A technician reads a battery pack's state from one green lamp, which sits on a circuit board below the housing's deck. This part brings the light up to the surface. Heights are from the board's top.

- Lamp: within 2.2 mm across its corners and 1.0 mm high.
- Deck: 1.6 mm thick, underside at 7.9 mm, with a 3.6 mm hole straight above the lamp.
- It goes in from below, before the deck is fitted over the board, and must stay put without glue.
- It must not touch the board or the lamp.
- It should be visible from the side as well as from above.
- Air up to 45 C.
- 20,000 a year.

Clear polycarbonate, injection moulded, carries the light and bears the warmth. The pin is 3.68 mm in diameter, 0.08 mm tight in the deck's hole, and a 4.6 mm collar stops it against the deck's underside. How well that grip lasts is still to be tested.

The foot ends 0.2 mm above the board. A pocket 1 mm deep and 2.8 mm wide at its mouth lets it hang round the lamp, so little light escapes sideways, with 0.2 mm left above the lamp. At the other end a dome stands 0.4 mm above the deck and can be seen from the side.

The mould parts at the collar and feeds there too. Both ends, where light enters and leaves, can then be polished and carry no gate mark.

CAD program (CadQuery, mm):

```python
"""Light pipe. Pressed into the deck from inside, up to its shoulder. Its foot, z = 0, hangs round the lamp."""

import math

import cadquery as cq

WALL = 1.6
PLAY = 0.1
SPLIT = 6
LOW_DECK = 15.5
LED_D = 3.6
LED_COLLAR, COLLAR_H, LED_POCKET, POCKET_H = 4.6, 1, 2.8, 1
PIPE_Z, PIPE_TIGHT = SPLIT + 2 * PLAY, 0.08  # the light pipe is pressed into the deck and clears the board
SHOULDER_H = LOW_DECK - WALL - PIPE_Z
DOME_H = 0.4

r, deck = (LED_D + PIPE_TIGHT) / 2, LOW_DECK - PIPE_Z
dome_r = (r**2 + DOME_H**2) / (2 * DOME_H)
dome_mid = (r / 2, deck + DOME_H - dome_r + math.sqrt(dome_r**2 - (r / 2) ** 2))

pipe = (
    cq.Workplane("XZ")
    .moveTo(0, deck + DOME_H)
    .lineTo(0, POCKET_H)
    .lineTo(LED_POCKET / 2 - PLAY, POCKET_H)
    .lineTo(LED_POCKET / 2, 0)
    .lineTo(LED_COLLAR / 2 - PLAY, 0)
    .lineTo(LED_COLLAR / 2, SHOULDER_H - COLLAR_H)
    .lineTo(LED_COLLAR / 2, SHOULDER_H)
    .lineTo(r, SHOULDER_H)
    .lineTo(r, deck)
    .threePointArc(dome_mid, (0, deck + DOME_H))
    .close()
    .revolve(360, (0, 0, 0), (0, 1, 0))
)

result = pipe
```
